A small sensor head plugs into the back of a drone. This piece is its socket, fixed to the drone's cover.

Positions are from the centre of the head's spigot at its lower face; y runs to the tail, z up.

- Spigot: 14.4 x 16.8 mm at z 8, tapering 0.7 degrees a side. A rib at x 3.5 on its front is 1.6 wide and stands out 1 mm. Each side has a slot 4 mm wide, whose lower edge is at z 1.1.
- The head's shoulder, 17.6 x 20.8 mm, rests at z 8.
- Cover: its back rises from about z 3 in front to z 5 behind, with an opening of 17.6 x 20 mm. Two round wells at y ±13.4, 3.9 mm wide, have floors at z 0.6 with 1.9 mm holes.
- A four-pole socket, 8.4 x 2.2 mm, sits in the centre under the spigot.
- The head goes on and off by hand, with less than 20 N, and one way round only.
- Yearly need: 60,000.

The head has to hold in flight and still come off by hand, so the catch is moulded into the well. ABS suits it, because it bends a little and moulds cheaply.

The well leaves 0.1 mm a side round the spigot, and a groove for the rib sets the direction. In each long side, two slits free a tongue about 1 mm thick, 3.6 mm wide at its root and 3 mm at its barb. The barb overlaps the slot's lower edge by 0.4 mm. Over 5.4 mm of length, that bends the root by 1.5 x 1 x 0.4/5.4² = 2.1 %, acceptable for occasional use. Each tongue then presses with 2200 x 3.4 x 1³ x 0.4/(4 x 5.4³) = 4.75 N. With a lead-in of 25 degrees and a holding face of 45, the pair takes about 8 N on and 18 N off at a friction of 0.3, but 14 N and 38 N at 0.6, and handbooks give ABS on ABS about 0.6 to 0.8. As drawn, the head can thus need 18 N more than the 20 N allowed, or worse. Before the part is made, the tongues must be thinned from outside to 0.8 mm and the holding face laid at 30 degrees, which puts the barb's tip 0.3 mm higher, 5.1 mm from the root. Each tongue then presses with 2200 x 3.4 x 0.8³ x 0.4/(4 x 5.1³) = 2.9 N. Even at 0.8 the pair then takes 12 N on and 15 N off, which leaves 5 N for the socket's contacts; at 0.3 it still holds with 6 N. Both forces are to be tested.

Outside the well 0.5 mm remains to the cover's opening, so the tongues can spread. Two bosses drop into the cover's wells and take screws from below. The skirt's lower edge follows the cover's back.

CAD program (CadQuery, mm):

```python
"""Turret plinth. The turret is the sensor head, the upper shell the drone's cover.

Drawn in the drone's coordinates: the brief's datum lies at (0, -25.6, 49).
"""

import math
import cadquery as cq

THIN = 1.1
DRAFT = 0.7
SIDE_DRAFT = 2
PLAY = 0.2
SHUT_DRAFT = 3  # the edges of windows at which the mould's halves shut on each other
BOSS_D = 3.6
PILOT_D = 1.35
BACK_ROWS = [
    (-76, 41.6, 14, 19.2, 51.3, 27.5, 50.7, 30.6, 41),
    (-58, 49.4, 14, 18, 53, 27.2, 52.6, 31.3, 42.5),
    (-44, 52, 13, 16.8, 54.4, 27, 54.2, 31.6, 48.5),
    (-30, 53.6, 11.5, 15.3, 54.6, 24.3, 53.8, 29.5, 48.6),
    (-14, 54.2, 9.5, 13.3, 54, 19, 52, 23.2, 46),
    (2, 54.2, 7.5, 12, 53.5, 17.5, 50.8, 21.4, 44),
    (20, 52.3, 6, 11.5, 51.6, 18, 49, 21.3, 42),
    (45, 49.4, 6, 11.5, 48.6, 18.2, 46, 21.2, 40),
    (53, 48, 6, 11.3, 47.2, 17.4, 44.6, 20.3, 39),
    (61, 44.2, 6, 10.5, 43.5, 15.2, 41.4, 17.8, 37),
]
NECK_Y = -25.6
PLINTH_Y, PLINTH_SIZE, PLINTH_TOP = -25.3, (24, 33.5), 57
SPIGOT_SIZE = (14.4, 16.8)
SPIGOT_BOTTOM = 49
KEY_X, KEY_SIZE = 3.5, (1.6, 1)  # a rib on the spigot's front lets it into the well one way only
CATCH_WIDTH, CATCH_BARB = 3, 0.4  # two tongues of the well snap over the spigot's floor
PLINTH_SCREW_Y, PLINTH_SEAT = (-39, -12.2), 49.6
SEAT_PLAY = 0.15
HEADER_SIZE = (8.4, 2.2)


def tan(degrees):
    return math.tan(math.radians(degrees))


def outline(points, blends):
    """A closed wire through points in space; blends are how far each corner is rounded off."""
    points = [cq.Vector(*p) for p in points]
    corners = []
    for k, (p, b) in enumerate(zip(points, blends)):
        ways = points[k - 1] - p, points[(k + 1) % len(points)] - p
        corners.append([p + w.normalized() * min(b, 0.45 * w.Length) for w in ways])
    edges = []
    for k, (p, b) in enumerate(zip(points, blends)):
        if b:
            edges.append(cq.Edge.makeBezier([corners[k][0], p, corners[k][1]]))
        edges.append(cq.Edge.makeLine(corners[k][1], corners[(k + 1) % len(points)][0]))
    return cq.Wire.assembleEdges(edges)


def between(rows, at):
    """The row at that station, on curves that pass through the given rows and never overshoot them."""
    k = max(i for i in range(len(rows) - 1) if i == 0 or rows[i][0] <= at)
    rates = [[(v - u) / (b[0] - a[0]) for u, v in zip(a, b)] for a, b in zip(rows, rows[1:])]
    slopes = [rates[0], *([2 * p * q / (p + q) if p * q > 0 else 0 for p, q in zip(a, b)] for a, b in zip(rates, rates[1:])), rates[-1]]
    h = rows[k + 1][0] - rows[k][0]
    t = (at - rows[k][0]) / h
    return [(1 + 2 * t) * (1 - t) ** 2 * a + t * (1 - t) ** 2 * h * p + t * t * (3 - 2 * t) * b + t * t * (t - 1) * h * q
            for a, b, p, q in zip(rows[k], rows[k + 1], slopes[k], slopes[k + 1])]


def both_sides(half):
    return [*half, *((-x, z) for x, z in reversed(half))]


def less(size, by):
    return [s - 2 * by for s in size]


def rib(x0, x1, y0, y1, root, tip, draft=DRAFT):
    """A drafted block along z: its size holds at its tip and grows toward its root."""
    height = abs(tip - root)
    growth = 2 * height * tan(draft)
    plane = cq.Plane(((x0 + x1) / 2, (y0 + y1) / 2, root), (1, 0, 0), (0, 0, tip - root))
    return cq.Workplane(plane).rect(abs(x1 - x0) + growth, abs(y1 - y0) + growth).extrude(height, taper=draft)


def peg(x, y, root, tip, d, draft=DRAFT):
    """A drafted post or core pin along z, d across at its tip."""
    height = abs(tip - root)
    return cq.Solid.makeCone(d / 2 + height * tan(draft), d / 2, height, cq.Vector(x, y, root), cq.Vector(0, 0, tip - root))


def pilot(x, y, mouth, floor, d=PILOT_D):
    """A cored hole for a tapping screw, with its lead-in."""
    way = math.copysign(1, floor - mouth)
    profile = [(0, mouth - way * 0.01), (d / 2 + 0.3, mouth - way * 0.01), (d / 2, mouth + way * 0.3), (d / 2, floor), (0, floor)]
    return cq.Workplane("XZ", origin=(x, y, 0)).polyline(profile).close().revolve(360, (0, 0, 0), (0, 1, 0))


def flank_x(y, z):
    x, top = between(BACK_ROWS, y)[7:]
    return x + (top - z) * tan(SIDE_DRAFT)


def back_section(y):
    _, spine_z, spine_x, *rest = between(BACK_ROWS, y)
    return both_sides([(spine_x, spine_z), *zip(rest[::2], rest[1::2]), (flank_x(y, 10), 10)])


def upper_skin():
    """The back of the upper shell's outer body, on which the plinth stands."""
    first, last, count = BACK_ROWS[0][0], BACK_ROWS[-1][0], 22
    wires = []
    for k in range(count):
        y = first + (last - first) * k / (count - 1)
        wires.append(outline([(x, y, z) for x, z in back_section(y)], [0, 0, 0.9, 1.4, 0, 0, 1.4, 0.9, 0, 0]))
    return cq.Workplane(obj=cq.Solid.makeLoft(wires))


def tub(size, y, rim, floor, corner, edge, draft=1.5):
    """A drafted body with rounded corners, size at its rim and a rounded edge round its floor."""
    plane = cq.Plane((0, y, rim), (1, 0, 0), (0, 0, floor - rim))
    return (
        cq.Workplane(plane)
        .placeSketch(cq.Sketch().rect(*size).vertices().fillet(corner))
        .extrude(abs(floor - rim), taper=draft)
        .faces(">Z" if floor > rim else "<Z")
        .edges()
        .fillet(edge)
    )


def header_seat(bottom, top):
    return cq.Workplane("XY", origin=(0, NECK_Y, bottom)).rect(*less(HEADER_SIZE, -SEAT_PLAY / 2)).extrude(top - bottom)


def spigot_key(play=0.0, draft=DRAFT):
    (width, reach), face = KEY_SIZE, NECK_Y - SPIGOT_SIZE[1] / 2
    return rib(KEY_X - width / 2 - play, KEY_X + width / 2 + play, face - reach - play, face + 0.6, PLINTH_TOP + 0.5, SPIGOT_BOTTOM + 0.5 - play, draft)


def plinth_skin(wall=0.0):
    depth = 7
    return tub([s + 2 * depth * tan(10) - 2 * wall for s in PLINTH_SIZE], PLINTH_Y, PLINTH_TOP - depth, PLINTH_TOP - wall, 4 - wall, wall / 2 or 0.9, 10)


def plinth_well():
    return tub(less(SPIGOT_SIZE, -PLAY / 2), NECK_Y, PLINTH_TOP + THIN / 10, SPIGOT_BOTTOM - 0.2, 2.2, THIN / 2, DRAFT).union(spigot_key(PLAY, SHUT_DRAFT))


def catch_barb():
    """Section of the left barb: a lead-in of 25 degrees above, and below a face of 45 that lies on the edge of the spigot's floor."""
    z = SPIGOT_BOTTOM + THIN
    edge = SPIGOT_SIZE[0] / 2 - (PLINTH_TOP - z) * tan(DRAFT)
    tip, root = edge - CATCH_BARB, edge + 0.3
    return [(root, z - 0.3), (tip, z + CATCH_BARB), (tip, z + CATCH_BARB + 0.2), (root, z + CATCH_BARB + 0.2 + (root - tip) / tan(25))]


def catch_slits():
    """On both sides of each tongue, which tapers down to its barb."""
    (root, low), *_ = catch_barb()
    top = PLINTH_TOP - THIN
    half = CATCH_WIDTH / 2 + (top - low) * tan(SHUT_DRAFT)
    return [
        rib(root - 0.5, root + 1.7, NECK_Y + s * half, NECK_Y + s * (half + 1), SPIGOT_BOTTOM - 3, top, SHUT_DRAFT).mirror("YZ", union=True)
        for s in (1, -1)
    ]


def catch_gaps():
    """Free the tongue in each side of the well: a window under its barb, and its slits."""
    (root, low), (tip, _), *_ = catch_barb()
    half = CATCH_WIDTH / 2 + 0.5
    window = rib(tip - 0.7, root + 1.7, NECK_Y - half, NECK_Y + half, SPIGOT_BOTTOM - 3, low)
    return [window.mirror("YZ", union=True), *catch_slits()]


floor = SPIGOT_BOTTOM - 0.2 - THIN
plinth = plinth_skin().cut(plinth_skin(THIN)).cut(upper_skin().translate((0, 0, 0.03)))

# Well for the turret's spigot and its socket, and screw bosses
plinth = plinth.union(tub(less(SPIGOT_SIZE, -THIN), NECK_Y, PLINTH_TOP - 0.5, floor, 2.2 + THIN, 1.5 * THIN, DRAFT))
ceiling = PLINTH_TOP - THIN
plinth = plinth.edges(
    cq.selectors.BoxSelector((-9, NECK_Y - 10, ceiling - 0.1), (9, NECK_Y + 10, ceiling + 0.1))
).fillet(THIN / 2)
for y in PLINTH_SCREW_Y:
    plinth = plinth.union(peg(0, y, PLINTH_TOP - 0.6, PLINTH_SEAT, BOSS_D - 0.1))

plinth = plinth.cut(plinth_well()).cut(header_seat(floor - 1, SPIGOT_BOTTOM))
for gap in catch_gaps():
    plinth = plinth.cut(gap)
for y in PLINTH_SCREW_Y:
    plinth = plinth.cut(pilot(0, y, PLINTH_SEAT, PLINTH_SEAT + 5.5))

barbs = (
    cq.Workplane("XZ", origin=(0, NECK_Y, 0))
    .polyline(catch_barb())
    .close()
    .extrude(CATCH_WIDTH / 2 - 0.1, both=True)
    .mirror("YZ", union=True)
)
result = plinth.union(barbs)
```
